An outdoor disconnector's shaft must pass its motion on to a safety interlock. I need the crank that does it.

Everything is measured from the shaft's axis. The shaft is 25 mm across here. Beside the crank, on its outer side, sits a round steel hub, 38 mm across, which is pinned to the shaft and may carry the crank. A link is joined by an 8 mm pin, 75 mm from the axis. It is 5 mm thick and moves 0.2 mm outside the crank's outer face. On the inner side, 10 mm are free.

The shaft turns 70°. When somebody forces the locked lever, the crank has to hold 184 N m, and the link pulls on its pin with up to 3.3 kN. It must not bend, as the lock would then lose its grip. It stands in salt rain for the breaker's whole life. Yearly need: 1,500.

A flat crank welded to the pinned hub is enough. I cut it by laser from 5 mm S235, which welds and galvanises well, and ream the pin's hole.

The wide end has a radius of 21 mm, so 2 mm stands out round the 38 mm hub for the weld. Its 25.2 mm bore passes the shaft freely, as the hub does the locating. Tangents run to an eye of 10 mm radius.

The full 184 N m bends the arm most beside the hub. There 184 / 0.075 = 2.45 kN acts 56 mm away, which is 137 N m. The section is about 36 x 5 mm, with a modulus of 1,080 mm³, so the stress is 127 MPa, about half the yield point.

At the eye, 3.3 kN bears on 8 x 5 mm with 83 MPa, and the 6 mm on each side of the hole carry 55 MPa.

The model, in OpenSCAD:

```openscad
// Interlock crank.

$fn = 192;

CLEVIS_PIN_D = 8;
MAIN_JOURNAL_D = 25;
INTERLOCK_T = 5;
LOCK_CRANK = 75;

length = LOCK_CRANK;
t = INTERLOCK_T;
radii = [21, 10];
bores = [MAIN_JOURNAL_D + 0.2, CLEVIS_PIN_D];
eps = 0.01;

// A lever's outline: round bosses [u, v, r], each joined to the next by tangents.
module web(bosses) {
    for (i = [0 : len(bosses) - 2])
        hull()
            for (b = [bosses[i], bosses[i + 1]])
                translate([b[0], b[1]])
                    circle(r = b[2]);
}

difference() {
    linear_extrude(height = t)
        web([[0, 0, radii[0]], [length, 0, radii[1]]]);

    translate([0, 0, -eps])
        cylinder(d = bores[0], h = t + 2 * eps);
    translate([length, 0, -eps])
        cylinder(d = bores[1], h = t + 2 * eps);
}
```
